An 8 mm air tube pushes into a brass shell, where a thin steel ring with teeth grips it. This part closes the shell over the ring and guides the collar that releases the tube. Heights count from the ring's seat in the shell.

- Ring: 12.7 mm outside, 0.1 mm thick. Hold its rim down without play; its teeth hang inside 11.8 mm.
- Shell: 12.8 mm bore with a groove 13.4 mm wide from 0.7 to 1.7 mm. The rim is at 2.6 mm, bevelled inside and 14.3 mm across.
- Collar: 10.1 mm sleeve with a 10.9 mm bead, whose upper face must stop at 3.4 mm. The flange then stands at 6.8 mm, and must stop after 1.5 mm of travel.
- The next fitting's axis is 15.2 mm away.
- A 100 N pull on the tube reaches this part through the ring.
- Filtered air, 0 to 45 °C.
- 400,000 a year, fitted by hand.

Two snaps do the work here: the guide snaps into the shell, and the collar snaps into the guide. I mould it in acetal, with two split slides for the outer bead. Pushing that bead through the 12.8 mm bore squeezes the skirt by 0.3 mm a side, about 5%. Acetal takes that once; a glass-filled plastic would crack.

The back of the bead slopes. It bears on the edge of the shell's groove and draws the skirt down on the ring. The flange stays 0.1 mm clear of the shell's rim, so the skirt always seats first.

A 100 N pull bears on the slope only along the edge of the groove, a line 40 mm long. The edge sinks into the acetal until a band about 0.04 mm wide carries the pull at the yield stress, about 65 N/mm²; the bead stands 0.3 mm proud. The slope falls 0.2 mm in 0.3 mm, so the pull also squeezes the skirt inward with 67 N in all. That puts 11 N on the skirt's 2.2 mm² section, or 5 N/mm², and the bead holds.

The bore is 10.3 mm, 0.1 mm a side round the sleeve. Below 3.4 mm it opens to 11.1 mm, and that step catches the collar's bead by 0.3 mm a side. The top face lies at 5.3 mm, where it stops the flange after 1.5 mm.

The model, in CadQuery:

```python
"""Fitting guide. The slope behind its bead bears on the edge of the shell's groove, and draws the skirt down on the toothed ring. Z = 0 lies 8.5 mm below the ring's seat in the shell."""

import cadquery as cq

SHELL_D = 14.3
SHELL_Z = (1.2, 11.1)
GUIDE_TOP = 13.8
SKIRT_D = 12.8
SLEEVE_D = 10.1
CATCH_Z = 11.9
GRIP_Z = 8.5
BEAD_GROOVE = (13.4, 9.2, 10.2)
GRIP_T = 0.1


def turned(profile):
    """A solid of revolution about Z from (radius, height) corners."""
    return cq.Workplane("XZ").polyline(profile).close().revolve(360, (0, 0, 0), (0, 1, 0))


GUIDE_SHOULDER = SHELL_Z[1] + 0.1

rim, skirt, bore, low, shoulder = SHELL_D / 2, SKIRT_D / 2, SLEEVE_D / 2 + 0.1, GRIP_Z + GRIP_T, GUIDE_SHOULDER
bead, a, b = BEAD_GROOVE
guide = turned([(bore + 0.44, low), (skirt, low), (skirt, a), (bead / 2, b - 0.3), (bead / 2, b - 0.16), (skirt, b + 0.04), (skirt, shoulder), (rim, shoulder),
                (rim - 0.05, GUIDE_TOP - 0.2), (rim - 0.25, GUIDE_TOP), (bore + 0.2, GUIDE_TOP), (bore + 0.03, GUIDE_TOP - 0.3), (bore, CATCH_Z), (bore + 0.4, CATCH_Z)])
# ejector mark
mark = cq.Workplane("XY", origin=(0.9 - rim, 0, GUIDE_TOP)).circle(0.5).extrude(0.15, both=True)

result = guide.cut(mark)
```
